- Lower of two plates that clamp the eight arm roots of a racing drone; the battery hangs beneath it.
- Datum: plate centre, nose toward −y.
- Eight M5 bolts on a 71 mm circle, the first 22.5° from the x axis, then every 45°. Their heads, 9.5 across, bear on the underside.
- The roots lie on top and are 6 thick. Inside a radius of 24.4 the space above is open, 6 high, and roofed by the other plate.
- A strap 20 × 1.5 holds a pack 35 wide. It comes up through this plate, crosses that space and goes down again, and must be threaded by finger on the built craft.
- Four M3 screw heads sit in the space on a 30.5 square; a 2 mm key reaches them from below.
- In a crash a root presses on the plate's edge with 1,150 N.
- Wet grass. 400 a year.

The crash load sets the thickness. Each bolt gets a lobe of radius 9. At the rim of the bolt head the lobe is about 15 wide and the load acts 4.25 further out, so 3 mm plate sees 1,150 × 4.25 / 23 = 210 N/mm². In 2 mm it would be about 480, with nothing in hand even in aluminium 7075-T6, which yields near 500. So it is 3 mm 7075-T6, routed and anodised, with R15 notches between the lobes.

Bolt holes are 5.3, so that eight bolts find their places together. Two strap slots, 24 × 4, have their inner edges 35 apart to match the pack. Between them a hatch of 22 × 24 lets a finger pass the strap across. Four 3.4 holes on the 30.5 square admit the key. Everything is a through cut, so the plate needs one setup.

The model, in CadQuery:

```python
"""Bottom plate."""

from math import cos, radians, sin, sqrt, hypot, atan2, degrees
import cadquery as cq

PLATE_T = 3
BOLT_R = 35.5
M5_HOLE = 5.3
M3_HOLE = 3.4
LOBE_R, NOTCH_R = 9, 15  # the plates' edge round and between the bolts
STACK = 30.5
SLOT_W = 4
SLOT_L = 24
HATCH_W = 22
PACK_W = 35
BOLT_U, BOLT_V = BOLT_R * cos(radians(22.5)), BOLT_R * sin(radians(22.5))
POSTS = [(x, y) for y in (-BOLT_U, BOLT_U) for x in (-BOLT_V, BOLT_V)]  # bolts that end in standoffs
NUTS = [(y, x) for x, y in POSTS]  # bolts that end in press nuts
STACK_HOLES = [(x * STACK / 2, y * STACK / 2) for y in (-1, 1) for x in (-1, 1)]


def polar(r, angle):
    """The point at a radius and an angle in degrees."""
    return r * cos(radians(angle)), r * sin(radians(angle))


def lobed_outline():
    """The outline of the bottom and mid plates: a lobe round each bolt."""
    reach = LOBE_R + NOTCH_R
    rise = sqrt(reach**2 - BOLT_V**2)  # from the bolts' chord out to the notch's centre
    # where a lobe runs into the notch centred on +x
    u = BOLT_U + rise * LOBE_R / reach
    v = BOLT_V * NOTCH_R / reach
    r, a = hypot(u, v), degrees(atan2(v, u))

    outline = cq.Workplane("XY").moveTo(*polar(r, -a))
    for i in range(8):
        mid = 45 * i
        outline = outline.threePointArc(
            polar(BOLT_U + rise - NOTCH_R, mid), polar(r, mid + a)
        ).threePointArc(polar(BOLT_R + LOBE_R, mid + 22.5), polar(r, mid + 45 - a))
    return outline.close()


hatch = cq.Sketch().rect(HATCH_W, SLOT_L).vertices().fillet(3)

plate = (
    lobed_outline()
    .extrude(PLATE_T)
    .pushPoints(POSTS + NUTS)
    .circle(M5_HOLE / 2)
    .cutThruAll()
    .rarray(PACK_W + SLOT_W, 1, 2, 1)
    .slot2D(SLOT_L, SLOT_W, 90)
    .cutThruAll()
    .placeSketch(hatch)
    .cutThruAll()
    .pushPoints(STACK_HOLES)  # lets the key reach the stack screws
    .circle(M3_HOLE / 2)
    .cutThruAll()
)

result = plate
```
